- Where a gripper's air lines plug in, low on a robot's moving arm: four lines that can be parted by hand.
- Datum: the arm's flat side, and the nearer of two M4 threads in it, which are 10 mm apart on a level line, in a wall 6 mm thick.
- Supply tubes come down from a 42 mm conduit whose axis is 25 mm off the arm and 29 mm in front of the datum thread.
- Each line has a push-in fitting above and another below: M5 thread 3.5 mm long, body 9.5 mm across.
- Air at 6 bar, and vacuum on one line.
- Load: 50 N from a hand pushing a tube in, at any port; shaking at 2 g.
- 300 a year.

Each line needs a tight passage with a thread at both ends, so the simplest bracket is a solid bar with four M5 holes tapped right through. At 10 mm thick it takes 3.5 mm of fitting from each side and leaves 3 mm between them. The bracket itself adds no joint that could leak.

The ports stand 11 mm apart, which leaves 1.5 mm between fittings. The row starts 20 mm off the arm and lies 25 mm in front of the datum thread, under the conduit, so the tubes drop almost straight.

A foot 6 mm thick runs back along the arm to the two screws. Pushing 50 N at the last port, 53 mm out, makes 2,650 N mm; the screws sit 5 mm from the foot's edge and share 530 N. A 6 mm radius fills the corner between bar and foot.

Milled from 6061 plate, the L-shaped outline and the ports come from one side, and the foot's two holes follow in a jig.

CAD program (OpenSCAD, mm):

```openscad
// Coupling bracket.
//
// The origin is the middle of the arm, level with the bracket's underside; z is up and the front is toward -y.
// The arm's flat side is at x = 20, and the datum thread at y = 6, z = 5.

$fn = 96;

ARM_W = 40;
COUPLING_T = 10;
COUPLING_X = [40, 51, 62, 73];
COUPLING_Y = -19;
FOOT_SCREWS = [6, 16];
PORT_D = 5;         // M5
CLEARANCE = 4.5;    // M4
FOOT_THICK = 6;

face = ARM_W / 2;
tip = COUPLING_X[3] + 8;
front = COUPLING_Y - 9;
back = COUPLING_Y + 9;
end = FOOT_SCREWS[1] + 6;
inner_r = 6;
tip_r = 2;
eps = 0.01;

module outline() {
    offset(r = -inner_r) offset(delta = inner_r) union() {
        translate([face, front]) square([FOOT_THICK, end - front]);
        hull() {
            translate([face, front]) square([FOOT_THICK, back - front]);
            for (y = [front + tip_r, back - tip_r])
                translate([tip - tip_r, y]) circle(tip_r);
        }
    }
}

module ports() {
    for (x = COUPLING_X)
        translate([x, COUPLING_Y, -eps])
            cylinder(d = PORT_D, h = COUPLING_T + 2 * eps);
}

module screws() {
    for (y = FOOT_SCREWS)
        translate([face - eps, y, COUPLING_T / 2])
            rotate([0, 90, 0])
                cylinder(d = CLEARANCE, h = FOOT_THICK + 2 * eps);
}

difference() {
    linear_extrude(COUPLING_T) outline();
    ports();
    screws();
}
```
